The bell is the rotating top of a drone's outrunner motor: it joins a magnet ring, a 4 mm shaft and the propeller, and spins at up to 7,400 rpm with 0.46 N·m and 22 N of upward thrust. Heights are from the motor's mounting face: the upper bearing's inner ring, 5.6 mm across, ends at 16.5 mm beside a fixed post 12 mm across; windings between 13 and 19 mm radius reach 17.8 mm; the steel magnet ring, 44 mm bore and 46 mm outside, ends at 19.5 mm; and the propeller seats at 22 mm with two M3 screws 12 mm apart that reach 4.6 mm below the seat. Air should pass through the windings, and 720 bells are made a year.

Running true matters most at 7,400 rpm, so the 44 mm spigot for the magnet ring and the 3.97 mm shaft hole are turned in one chucking. The hole is a press fit on the shaft. Magnets and propeller both fix to the bell, so drive torque never passes through that press fit.

7075 gives strong threads in a light part. The hub is thickened to 4.7 mm so that the propeller screws engage fully, and its underside at 17.3 mm clears the post by 0.8 mm. A 5.5 mm boss reaches down to touch only the bearing's inner ring.

Outside the hub the underside rises to 18.3 mm, 0.5 mm above the windings. The top falls as a cone from 28 mm diameter to the rim, which saves mass. Six milled slots, 4 mm wide on a 17 mm radius, open over the windings for air.

The model, in build123d:

```python
"""Motor bell."""

from build123d import *

M3 = 3
EDGE = 0.3
REAMED_UNDER = 0.03  # the shaft hole is this much under 4 mm, for the press fit
MOTOR_D = 46
POST_H = 16.5
RING_TOP = 19.5
RING_ID = 44
BELL_UNDER, BELL_RIM, BELL_TOP, BELL_TOP_D = 18.3, 20.2, 22, 28
BELL_HUB_D, BELL_HUB_Z, BELL_BOSS_D = 19, 17.3, 5.5
BELL_SLOTS, BELL_SLOT_R, BELL_SLOT_W, BELL_SLOT_ARC = 6, 17, 4, 30
SHAFT_D = 4
PROP_SEAT = 12


def turned(points):
    """Half section of a round piece, from (radius, z) points."""
    with BuildSketch(Plane.XZ) as section:
        Polygon(*points, align=None)
    return section.sketch


bore, r = (SHAFT_D - REAMED_UNDER) / 2, MOTOR_D / 2
with BuildPart() as bell:
    revolve(turned([(bore, POST_H), (BELL_BOSS_D / 2, POST_H), (BELL_BOSS_D / 2, BELL_HUB_Z), (BELL_HUB_D / 2, BELL_HUB_Z), (BELL_HUB_D / 2, BELL_UNDER),
                    (RING_ID / 2 - EDGE, BELL_UNDER), (RING_ID / 2, BELL_UNDER + EDGE), (RING_ID / 2, RING_TOP), (r, RING_TOP), (r, BELL_RIM),
                    (BELL_TOP_D / 2, BELL_TOP), (bore, BELL_TOP)]))
    with BuildSketch(Plane.XY.offset(POST_H)):
        with PolarLocations(0, BELL_SLOTS):
            SlotArc(Edge.make_circle(BELL_SLOT_R, start_angle=-BELL_SLOT_ARC / 2, end_angle=BELL_SLOT_ARC / 2), BELL_SLOT_W)
        with GridLocations(0, PROP_SEAT, 1, 2):
            Circle(M3 / 2)
    extrude(amount=BELL_TOP - POST_H, dir=(0, 0, 1), mode=Mode.SUBTRACT)

result = bell.part
```
